When a welding positioner's cradle tilts past its last limit switch, something solid must catch it. That is this part's job.

Requirements, measured inward from the inner face of the pedestal's outer wall plate:
- The wall has a second plate from 40 to 50, with a square opening of 60.35 mm.
- The cradle's steel corner lands square on the part, centred at 140, over a patch at least 60 mm long.
- The stalled drive gives 17.5 kN m at a radius of 420 mm.
- A rubber buffer, 40 diameter and 30 high with an M8 x 37 stud, must touch first and be squeezed by 6 mm before steel meets steel.
- The rubber needs room to bulge, and must be replaceable.
- 120 a year.

The stall force is 17,500/0.42 = 41.7 kN, acting 90 mm inside the second plate. On a 60 mm square bar that bends to 41,700 x 90/36,000 = 104 MPa, which S235 carries, even with a third more from the weight on the table. The bar is sawn to 170 mm, so it runs from the outer plate, through the square opening, to 30 mm past the landing point. Welding it at both plates holds it against turning.

The buffer sits in a pocket 24 deep, so 6 mm of its 30 stands proud. The pocket is 48 wide. Squeezed to 24 high, the rubber needs about 45. Around it, some 1,790 mm² of face takes the landing at 23 MPa. An M8 thread runs right through the 36 mm below the pocket, so the buffer screws in and out through the pocket's mouth.

The part in FreeCAD (millimetres):

```python
"""Long stop block."""

import FreeCAD as App
import Part
from FreeCAD import Vector

HALF_WIDTH = 470
PLATE_T = 10
CORE_Y = HALF_WIDTH - PLATE_T
STOP_BAR = 60
STOP_TILTED_Y = 320
STOP_POCKET_D = 48
STOP_POCKET_DEPTH = 24

length = CORE_Y - STOP_TILTED_Y + STOP_BAR / 2
face = Vector(length - STOP_BAR / 2, 0, STOP_BAR / 2)
hole = 8

stop = Part.makeBox(length, STOP_BAR, STOP_BAR, Vector(0, -STOP_BAR / 2, -STOP_BAR / 2))
stop = stop.cut(Part.makeCylinder(STOP_POCKET_D / 2, STOP_POCKET_DEPTH, face, Vector(0, 0, -1)))
stop = stop.cut(Part.makeCylinder(hole / 2, STOP_BAR, face, Vector(0, 0, -1)))

result = stop
Part.show(result)
```
